Cover for a small voltage regulator that rides on a drone used indoors. It closes the case from above and presses the circuit board down, so that vibration can't rattle it.

Positions are from the centre of the case's underside. The tray below is 39 x 27 mm with corners of 3 mm radius, and its rim is at z = 7.4. Inside that rim is a step, 0.6 mm deep, which leaves an outer edge 0.63 mm thick. The board's top is at z = 3.8. Two 1.7 mm tapping screws come up through it at x = ±14, y = 0, and end at z = 7.5; their last 1.4 mm is a tapered point. Keep 4 mm free above the board for its components. The frame is open above it.

Quantity: 10,000 a year.

This is a shallow shell that also serves as the clamp. Injection moulding in ABS makes shell, lip and bosses in one shot, and ABS takes tapping screws.

The top is at z = 10 with a 1.4 mm roof. That leaves 4.8 mm above the board, more than the components need. Outside, the lid continues the tray's 39 x 27 mm outline with 1° of draft and rounded upper edges.

A lip goes 0.6 mm down into the tray's step with 0.14 mm of play, which lines up the two halves.

Two bosses, 3.5 mm across at the tip, hang from the roof to the board's top. Tightening the screws pulls tray and lid together with the board between them. The screws reach 3.7 mm into tapered holes, 1.44 mm wide at the mouth. Without the point, 2.3 mm of full thread bites, which is enough to hold so light a lid and board: even 10 grams in a knock of 100 times gravity pull only 5 N on each screw, or 0.5 MPa on some 10 mm² of ABS, which bears over 20. Tightening loads the thread more, and 2.3 mm is only 1.4 times the screw's diameter, where 2 is usual. So the driver's torque must be set by trial, well below what strips the holes. The holes go on to the roof's inner face, so the screws don't bottom.

CAD program (FreeCAD, mm):

```python
"""Regulator lid."""

import math

import FreeCAD as App
import Part
from FreeCAD import Vector

DRAFT = 1  # moulded walls
RIB_DRAFT = 0.6  # moulded ribs, posts and bores
CASE_WALL, CASE_LIP, CASE_PLAY = 1.4, 0.6, 0.14
REGULATOR_SIZE = (39, 27, 10)
UNIT_SPLIT = 7.4
UNIT_BOARD_Z = 2.8
UNIT_BOARD_T = 1
UNIT_DECK = UNIT_BOARD_Z + UNIT_BOARD_T


def rounded_rectangle(length, width, radius, z):
    """A wire centred on the Z axis."""
    x, y = length / 2, width / 2
    cx, cy = x - radius, y - radius
    d = radius * math.sqrt(0.5)
    edges = [
        Part.LineSegment(Vector(-cx, -y, z), Vector(cx, -y, z)),
        Part.Arc(Vector(cx, -y, z), Vector(cx + d, -cy - d, z), Vector(x, -cy, z)),
        Part.LineSegment(Vector(x, -cy, z), Vector(x, cy, z)),
        Part.Arc(Vector(x, cy, z), Vector(cx + d, cy + d, z), Vector(cx, y, z)),
        Part.LineSegment(Vector(cx, y, z), Vector(-cx, y, z)),
        Part.Arc(Vector(-cx, y, z), Vector(-cx - d, cy + d, z), Vector(-x, cy, z)),
        Part.LineSegment(Vector(-x, cy, z), Vector(-x, -cy, z)),
        Part.Arc(Vector(-x, -cy, z), Vector(-cx - d, -cy - d, z), Vector(-cx, -y, z)),
    ]
    return Part.Wire([e.toShape() for e in edges])


def drafted_block(length, width, radius, z, end_z, end_fillet):
    """A rounded block that narrows from z to end_z, with its end edges filleted."""
    inset = abs(end_z - z) * math.tan(math.radians(DRAFT))
    start = rounded_rectangle(length, width, radius, z)
    end = rounded_rectangle(length - 2 * inset, width - 2 * inset, radius - inset, end_z)
    block = Part.makeLoft([start, end], True, True)
    edges = [e for e in block.Edges if abs(e.CenterOfMass.z - end_z) < 1e-4]
    return block.makeFillet(end_fillet, edges)


def case_skin(size, split_z, way):
    """The outside of a case below (way -1) or above (1) its seam."""
    return drafted_block(size[0], size[1], 3, split_z, size[2] if way > 0 else 0, 1.2)


def case_half(size, split_z, way):
    """A shell with a stepped rim: the upper half's lip stands inside the lower half."""
    depth = (size[2] - split_z if way > 0 else split_z) - CASE_WALL
    step = (CASE_WALL + CASE_PLAY * way) / 2
    half = case_skin(size, split_z, way)
    rim = rounded_rectangle(size[0] - 2 * step, size[1] - 2 * step, 3 - step, split_z)
    lip = Part.Face(rim).extrude(Vector(0, 0, -CASE_LIP))
    half = half.fuse(lip) if way > 0 else half.cut(lip)
    room = drafted_block(
        size[0] - 2 * CASE_WALL,
        size[1] - 2 * CASE_WALL,
        3 - CASE_WALL,
        split_z - CASE_LIP,
        split_z + way * depth,
        0.3,
    )
    return half.cut(room).removeSplitter()


def case_lid(size, split_z, screws, deck_z):
    """The screw bosses press the board onto the tray."""
    height = size[2] - CASE_WALL - deck_z
    boss_height = height + 0.2
    boss_top = 1.75 + boss_height * math.tan(math.radians(RIB_DRAFT))
    places = [Vector(x, y, deck_z) for x, y in screws]
    bosses = [Part.makeCone(1.75, boss_top, boss_height, p) for p in places]
    bores = [Part.makeCone(0.72, 0.64, min(height, 7), p) for p in places]
    lid = case_half(size, split_z, 1).multiFuse(bosses).removeSplitter()
    return lid.cut(bores).removeSplitter()


def unit_screws(size):
    return [(s * (size[0] / 2 - 5.5), 0) for s in (-1, 1)]


size = REGULATOR_SIZE

result = case_lid(size, UNIT_SPLIT, unit_screws(size), UNIT_DECK)
Part.show(result)
```
